Please draw the pane for a signal lamp on a robot's side. There is one on each side, so 1,600 a year, and I'd like a single shape for both.

It covers an opening in a flat, 2.5 mm plastic wall and is bonded on from inside. The opening is a parallelogram. Taking its centre as datum, its long edges lie at y = ±12 and are 80 mm long, and its ends lean 16 degrees from square. Its corners have a 2 mm radius. The flat wall behind goes on for at least 5 mm all round.

A 50 mm bar of white LEDs, 0.5 W, shines from a short distance behind. Guests should see an even glow and no separate points. Indoor use, with no load but a cleaning cloth.

The seat is flat, so the pane can be flat too, and it needs no mould. I cut it by laser from 2 mm opal acrylic. Opal sheet scatters the light of the separate LEDs, and acrylic comes off the laser with a clean, polished edge.

It repeats the opening's parallelogram with a lap of about 3 mm on every side, which gives the adhesive a land all round and stays within the 5 mm of flat wall. The corners grow from 2 to 5 mm radius, so the lap keeps its width there.

At 2 mm it is stiff enough for a cleaning cloth over a 24 mm wide opening. It has no front or back: turned over, the same pane leans the other way and fits the other side of the robot.

CAD program (FreeCAD, mm):

```python
"""Pod light window."""

import math
import FreeCAD as App
import Part
from FreeCAD import Vector

POD_FACET_SLOPE = 16
POD_WINDOW = (80, 24)
POD_PANE_LAP = 3
POD_PANE = 2


def tan(degrees):
    return math.tan(math.radians(degrees))


def pod_window(thick, lap=0):
    """The lit window: a parallelogram whose ends lean 16 degrees from square."""
    half, high = POD_WINDOW[0] / 2 + lap, POD_WINDOW[1] / 2 + lap
    skew = high * tan(POD_FACET_SLOPE)
    z = -thick / 2
    points = [
        Vector(-half - skew, -high, z),
        Vector(half - skew, -high, z),
        Vector(half + skew, high, z),
        Vector(-half + skew, high, z),
    ]
    outline = Part.makePolygon(points + points[:1])
    window = Part.Face(outline).extrude(Vector(0, 0, thick))
    corners = [e for e in window.Edges if abs(e.CenterOfMass.z) < 1e-6]
    return window.makeFillet(2 + lap, corners)


pane = pod_window(POD_PANE, POD_PANE_LAP)

result = pane
Part.show(result)
```
